On a small solar-powered asteroid rover, two flat panels meet at a corner where the surface turns by 22.5°. We need a cover for the seam, 0.35 mm wide at the panels' backs and 0.66 mm at their faces, to keep dust out and to insulate the copper bridges that cross it. Taking the corner line at mid-height as datum, the panels run 20.85 mm up and down, and solar cells 0.3 mm thick begin 2.6 mm away on both sides. Over the last 5 mm at each end, the panels are cut back to 1.7 mm from the corner line, and to 2.2 mm in a small relief, to make room for lugs of the frame behind them. The bridges cross 10.3 mm above and below the datum and are soldered to the cells' top faces. Two wires, 0.9 and 0.7 mm thick, go inward at the datum through a 1.8 mm opening between the panels. There is no load beyond the wires, but it must live in vacuum from -50 to 80 °C. Yearly need: 32.

A thin insulating film that follows the corner does all of this. I use PEEK, cut by laser and bent hot by 22.5°. The soldering decides the material: the bridges' copper lies on the strip right up to the joints, and at over 200 °C the cheaper PET shrinks, and melts at about 255 °C. PEEK melts only at about 343 °C, so an iron set to 320 °C can't melt it, and it softens at about 143 °C, well above the upper temperature limit. It is hard to glue as it comes, so the legs' undersides are roughened and wiped with solvent before they are bonded down.

The film is 0.3 mm thick, the same as the cells, so the bridges run over a level surface. Each leg is 2.5 mm wide and stops about 0.1 mm short of the cell. The length of 41.7 mm covers the whole seam between the panels. An inside radius of 2 mm keeps the bend gentle and still leaves about 2.1 mm of flat on each leg for the bond. Where the panels are cut back at the ends, only about 0.8 mm of the leg lies on the panel, and 0.3 mm at the reliefs; that still closes the gap.

One 1.8 mm hole through the middle of the bend passes both wires side by side, since 0.9 + 0.7 = 1.6 mm. They leave about 60% of the hole's area open, so it must be filled with low-outgassing silicone round the wires to keep dust out.

The model, in build123d:

```python
"""Wiring strip, of PEEK film, which stands the soldering of the bridges. The origin is the datum; the corner line, upright on the rover, runs along Y here, and +Z faces outward."""

import math
from build123d import *

SIDES, HEIGHT, WAIST_GAP = 16, 90, 4
FACET = 360 / SIDES
DECK_T = 0.8
PANEL_PLAY = 0.25  # a panel's clearance at each end, as its outline is routed to +-0.2
BAND_H = (HEIGHT - WAIST_GAP) / 2 - DECK_T
PANEL_H = BAND_H - 2 * PANEL_PLAY
STRIP_LEG, STRIP_T, STRIP_L, STRIP_HOLE, STRIP_BEND = 2.5, 0.3, PANEL_H, 1.8, 2


def folded_section(leg, thickness, radius):
    """Foil that lies over a corner of the prism: the first leg along -X, the corner at the origin."""
    a, back = math.radians(FACET), radius * math.tan(math.radians(FACET / 2))
    arc = lambda r, t: (-back + r * math.sin(t), -radius + r * math.cos(t))
    tip = (leg * math.cos(a), -leg * math.sin(a))
    with BuildSketch(Plane.XZ) as section:
        with BuildLine():
            Polyline(arc(radius + thickness, 0), (-leg, thickness), (-leg, 0), arc(radius, 0))
            ThreePointArc(*[arc(radius, t) for t in (0, a / 2, a)])
            Polyline(arc(radius, a), tip, (tip[0] + thickness * math.sin(a), tip[1] + thickness * math.cos(a)), arc(radius + thickness, a))
            ThreePointArc(*[arc(radius + thickness, t) for t in (a, a / 2, 0)])
        make_face()
    return section.sketch


with BuildPart() as strip:
    extrude(folded_section(STRIP_LEG, STRIP_T, STRIP_BEND), STRIP_L / 2, both=True)
    with Locations(Rot(0, FACET / 2, 0)):
        Hole(STRIP_HOLE / 2)

result = strip.part
```
